A 20 g running toy must notice a wall ahead. This feeler bends on contact and closes a circuit by touching a metal coil round it.
- The coil has a 2.2 mm bore and is 8 mm long. Its axis points forward, 3.5 mm right of the toy's middle plane and 1.4 mm below the circuit board.
- The feeler is soldered at a 0.5 mm hole in the 0.6 mm board. The coil's root is 5.5 mm ahead of that hole and its mouth 13.5 mm.
- The coil is slid on from the front, over the finished feeler.
- The legs reach 24.3 mm from the middle plane; the feeler must cover them and touch at least 15 mm ahead of the coil.
- It must close below 0.05 N, as the feet grip with only 0.09 N, and spring back.
- A drop of resin, 1.9 mm across, must hold on its end and cover the cut.
- 500,000 a year.

Nickel-plated stainless spring wire of 0.2 mm, bent on a wire former, is soft enough to close the contact and springs back. The nickel is there for the solder, which doesn't wet bare stainless with the mild flux used on boards.

From the board it runs straight along the coil's axis, then sweeps outward through 80 degrees. Its tip ends 27 mm from the middle plane and 18 mm ahead of the coil, outside the legs.

A wall pushes on the tip 23.7 mm to the side of the coil's axis. The wire must move 0.78 mm to touch at the mouth, 10.3 mm from its root. With EI = 15 N mm², the force is 2 x 15 x 0.78 / (10.3² x 23.7) = 0.01 N.

The root is a flat foot, 2.8 mm long, soldered along a pad and hooked up through the hole. A touch then can't twist the joint about the wire's own axis.

The front end curls back into an eye about 1.2 mm wide. It passes through the 2.2 mm bore and gives the resin something to grip.

The part in CadQuery (millimetres):

```python
"""Right antenna, where it sits in the toy: right is -x, forward -y. x is measured from the middle plane, y and z from the centre of the middle axle."""

import math

import cadquery as cq

BOARD_Z = 10.6
BOARD_T = 0.6
COIL_D = 2.8
COIL_X = 3.5
FEELER_Z, FEELER_D, FEELER_PROUD, FEELER_KNEE_R = BOARD_Z - COIL_D / 2, 0.2, 0.4, 0.4
FEELER_TOP = BOARD_Z + BOARD_T + FEELER_PROUD
FOOT_L, SOLDER_GAP = 2.8, 0.05  # each root is a foot, soldered flat along a pad under the board and hooked through a hole
FOOT_Z = BOARD_Z - SOLDER_GAP - FEELER_D / 2
FOOT_STEM, FOOT_RISER = FEELER_TOP - FOOT_Z - FEELER_KNEE_R, FOOT_Z - FEELER_Z - 2 * FEELER_KNEE_R
KNEE, SOLE = ("BEND", 90, FEELER_KNEE_R), ("FEED", FOOT_L - 2 * FEELER_KNEE_R)
FOOT = [("FEED", FOOT_STEM), KNEE, SOLE, ("TURN", 180), KNEE, ("FEED", FOOT_RISER), ("TURN", 180), KNEE]
ANTENNA_Y = -15.4  # where it leaves its foot
ANTENNA_STRAIGHT = 9
ANTENNA_SWEEP = [("BEND", 20, 4), ("BEND", 60, 27.5), ("FEED", 2.4)]
EYE_R = 0.5
ANTENNA_EYE = [("BEND", 150, EYE_R), ("BEND", 60, EYE_R), ("FEED", 1.3)]  # the end is curled back, narrow enough to pass through the coil


def turned(u, v, angle):
    """Unit vector u, turned by an angle towards v, which is square to it."""
    a = math.radians(angle)
    return u * math.cos(a) + v * math.sin(a)


def wire_path(start, heading, toward, moves):
    """The centre line of a formed wire."""
    at, heading, toward, edges = cq.Vector(start), cq.Vector(heading), cq.Vector(toward), []
    for word, size, *radius in moves:
        if word == "TURN":
            toward = turned(toward, heading.cross(toward), size)
            continue
        if word == "FEED":
            end = at + heading * size
            edges.append(cq.Edge.makeLine(at, end))
        else:
            r = radius[0]
            centre = at + toward * r
            middle, end = [centre - turned(toward, heading * -1, angle) * r for angle in (size / 2, size)]
            edges.append(cq.Edge.makeThreePointArc(at, middle, end))
            heading, toward = turned(heading, toward, size), turned(toward, heading * -1, size)
        at = end
    return cq.Wire.assembleEdges(edges)


def antenna_form(side, eye=ANTENNA_EYE):
    """Start, heading, side of the first bend, and moves."""
    moves = [*FOOT, ("FEED", ANTENNA_STRAIGHT), ("TURN", -90 * side), *ANTENNA_SWEEP, *eye]
    return (side * COIL_X, ANTENNA_Y + FOOT_L, FEELER_TOP), (0, 0, -1), (0, -1, 0), moves


start, heading, toward, moves = antenna_form(-1)
path = wire_path(start, heading, toward, moves)
d = FEELER_D

result = (
    cq.Workplane(cq.Plane(origin=start, xDir=(1, 0, 0), normal=heading))
    .circle(d / 2)
    .sweep(path, transition="transformed")
)
```
